Two oil pipes join the barrel of a grapple's cylinder, each through a ring-shaped pipe eye of 26 mm diameter, held by a G3/8 hollow bolt with 12 mm of thread. The barrel's wall is too thin for that thread, so each port needs a piece to take it. The barrel has a flat seat 50 mm from its axis, sunk into its wall as a round recess of 28.4 mm diameter, with a 10 mm oil way in its middle, and the pipe eye's under face lies 65 mm from the same axis. Pressure is 300 bar with shocks of 350 bar, and the pipes shake with the machine. The barrel is of weldable structural steel. With two ports a cylinder, 300 pieces are needed a year.

The two faces, at 50 and 65 mm, set the height at 15 mm. The bolt's 12 mm of thread fits in it and stops 3 mm short of the barrel.

An outside diameter of 28 mm gives the 26 mm pipe eye and its sealing ring a full face, and enters the 28.4 mm recess with 0.2 mm of play all round. It leaves 5.7 mm of wall round the thread. At 350 bar that wall carries 35 MPa × (14² + 8.33²) / (14² − 8.33²) = 73 MPa, so plain S355 is ample, and it welds to the barrel without special care.

The piece is a ring turned from bar and tapped G3/8 right through, with both outer edges broken by 0.5 mm. It has no top or bottom, so it can't be welded on the wrong way round.

The model, in FreeCAD:

```python
"""Port boss. z runs outward from the barrel's seat, which lies 50 mm from the barrel's axis."""

import FreeCAD as App
import Part
from FreeCAD import Vector

PORT_D = 16.66
BOSS_D = 28
BOSS_H = 15

boss = Part.makeCylinder(BOSS_D / 2, BOSS_H)
boss = boss.makeChamfer(0.5, [e for e in boss.Edges if isinstance(e.Curve, Part.Circle)])

result = boss.cut(Part.makeCylinder(PORT_D / 2, BOSS_H + 2, Vector(0, 0, -1)))
Part.show(result)
```
